Each crank of our reducer runs in two tapered roller bearings, and one cup is adjustable. That cup, 40 mm outside with a raceway of 31.4 at its back face, is pressed into a 39.98 bore and is backed by a 40 x 1.75 internal circlip. The part you design fills the gap between the cup and the circlip and so sets the bearings' preload.

The gap is measured on every unit and comes out between 1.4 and 1.8 mm. About 5.5 kN of thrust passes through in a shock. The bearing's turning cage reaches 29 mm across at that end. We fit two per reducer, 40,000 a year.

Since the gap differs in every unit, the part is a plain ring whose thickness alone is adjusted: 1.7 nominal, ground to between 1.4 and 1.8.

It is blanked from hard spring strip, which needs no heat treatment afterwards and so stays flat for grinding.

The outside of 39.7 drops into the bore with 0.14 all round. The inside of 33.5 clears the cage by more than 2 and leaves a ring 3.1 wide. Of its 356 mm² the circlip, which narrows toward its open ends, backs only about 200. Over that area 5.5 kN is 28 MPa, which is little for spring steel, so the shim does not creep and the preload stays as set.

CAD program (build123d, mm):

```python
"""Crank shim."""

from build123d import *

CUP_D = 40
SHIM_D, SHIM_BORE, SHIM_T = CUP_D - 0.3, 33.5, 1.7  # ground to suit, 1.4 to 1.8 thick
outer_d = SHIM_D
bore = SHIM_BORE
thickness = SHIM_T

with BuildPart() as ring:
    with BuildSketch():
        Circle(outer_d / 2)
        Circle(bore / 2, mode=Mode.SUBTRACT)
    extrude(amount=thickness)

result = ring.part
```
